An air cylinder that tilts a gripper hangs by its rear clevis from a fixed lug. This is the pin between them.

- Lug: 20 mm thick, 16 mm bore, in the middle
- Clevis: two ears, 60 mm over their outsides and 21 mm between them, 16 mm bores
- The cylinder pushes and pulls with up to 3.3 kN and swings a few degrees at every tilt
- Fitters must be able to take the pin out with hand tools, from either side
- The pin must not work loose under shocks
- Indoors, with occasional damp
- 60 a year, one on each machine

The pin works in double shear and must come out to either side. So it is a plain round bar with a retaining ring at each end, and no head. It is turned from C45 and zinc-plated.

The diameter is 15.96 mm, a slide fit in the 16 mm bores. Half the force, 1.65 kN, acts on a lever of about 15 mm between ear and lug. That bends the pin by 25 N m and gives 25,000 / 402 = 62 MPa, low for C45.

Two DIN 471 grooves, 15.2 mm in diameter and 1.1 mm wide, start 0.4 mm outside the ears. The rings therefore don't bind on the clevis, and the pin can shift only slightly.

At 72 mm overall, 4.5 mm of the pin remains beyond each groove, so the ring's push can't shear off the end. The ends have a 1 mm chamfer, over which the ring and the pin go in easily.

The model, in FreeCAD:

```python
"""Hanger pin."""

import FreeCAD as App
import Part
from FreeCAD import Vector

PIN_PLAY = 0.04
FLOAT = 0.4  # end play at each side of the clevis
CIRCLIP = {16: (15.2, 1, 3.7), 20: (19, 1.2, 4), 25: (23.9, 1.2, 4.4), 30: (28.6, 1.5, 5)}  # DIN 471: groove, thickness, lug
PIN_END = 6
HANGER_PIN_D = 16
EARS_W = 60
SIDES = (-1, 1)


def chamfered(profile):
    """The points (radius, 0, z) of a turned profile, given as corners (diameter, z) or (diameter, z, chamfer)."""
    spots, points = [Vector(p[0] / 2, 0, p[1]) for p in profile], []
    for k, corner in enumerate(profile):
        if len(corner) == 3:
            points += [spots[k] + (spots[(k + step) % len(spots)] - spots[k]).normalize() * corner[2] for step in SIDES]
        else:
            points.append(spots[k])
    return points


def half_section(profile):
    points = chamfered(profile)
    return Part.Face(Part.makePolygon(points + points[:1]))


def turned(profile):
    return half_section(profile).revolve(Vector(0, 0, 0), Vector(0, 0, 1), 360)


def grooved_pin(d, span):
    """A pin with a DIN 471 groove outside each face of a fork that is span wide."""
    groove, thick, _ = CIRCLIP[d]
    near, far = span / 2 + FLOAT, span / 2 + FLOAT + thick + 0.1
    half = [(d - PIN_PLAY, near), (groove, near), (groove, far), (d - PIN_PLAY, far), (d - PIN_PLAY, span / 2 + PIN_END, 1), (0, span / 2 + PIN_END)]
    return [(p[0], -p[1], *p[2:]) for p in half[::-1]] + half


HANGER_PIN = grooved_pin(HANGER_PIN_D, EARS_W)


def make_hanger_pin():
    return turned(HANGER_PIN)


result = make_hanger_pin()
Part.show(result)
```
